Needed: 3,000 a year of the part that carries the moving edge of a flexible heater in a mug press. Datum: the pushing spindle's axis, at mid-length.

- The spindle ends in a tip 7.94 mm in diameter and 7.8 mm long, beyond a 12 mm shoulder. The part must turn on it, kept by a washer (9 x 0.8 mm) and an M4 pan-head screw (head 8 x 3.1 mm).
- The heater's flange lies flat on the opposite face, so nothing may stand out there. It is 110 mm long, under a strip of 114 mm. Four M4 screws, 17 and 50 mm either side of the axis, reach 8.5 mm in.
- The flange bends away 6 mm below the axis and must be backed right down to there.
- Side plates 133 mm apart limit the length.
- Load, 40 times a day: 600 N from the spindle, spread along the flange, and 12 Nm of twist.

Tip, washer and screw head add up to 11.7 mm, so a 12 mm thick bar just hides them. The same 12 mm in height backs the flange down to its bend. Square stock therefore fits both ways. It is sawn to 116 mm, which covers the strip and clears the side plates by 8.5 mm at each end.

The spindle's tip turns in an 8 mm bore. A counterbore, 9.5 mm wide and 4.5 mm deep, takes washer and screw head on the flange side.

That hole is the weak section. With the 600 N spread over 110 mm, the moment at the middle is 300 x 27.5 = 8,250 Nmm and the stress about 120 MPa. The twist, 6 Nm on each side, adds only some 17 MPa of shear in the solid bar. Aluminium would tire at 120 MPa in long use, so the bar is S355.

The four M4 holes are tapped right through. Bore, counterbore and threads are machined in one setting, which keeps them square to the face. Tumbling and a masked powder coat finish the bar.

The part in FreeCAD (millimetres):

```python
"""Moving bar."""

import FreeCAD as App
import Part
from FreeCAD import Vector

BAR = 12
BAR_R = 1
MOVING_L, SWIVEL_D, KEEPER_BORE = 116, 8, (9.5, 4.5)
STAY_Y = (-50, 50)
STRIP_Y = (-17, 17)


def bore(d, depth, y):
    return Part.makeCylinder(d / 2, depth, Vector(BAR / 2, y, 0), Vector(-1, 0, 0))


bar = Part.makeBox(BAR, MOVING_L, BAR, Vector(-BAR / 2, -MOVING_L / 2, -BAR / 2))
long_edges = [e for e in bar.Edges if abs(e.tangentAt(e.FirstParameter).y) > 0.99]
result = bar.makeFillet(BAR_R, long_edges)

for y in STAY_Y + STRIP_Y:
    result = result.cut(bore(4, BAR, y))

result = result.cut(bore(SWIVEL_D, BAR, 0))
result = result.cut(bore(KEEPER_BORE[0], KEEPER_BORE[1], 0))

Part.show(result)
```
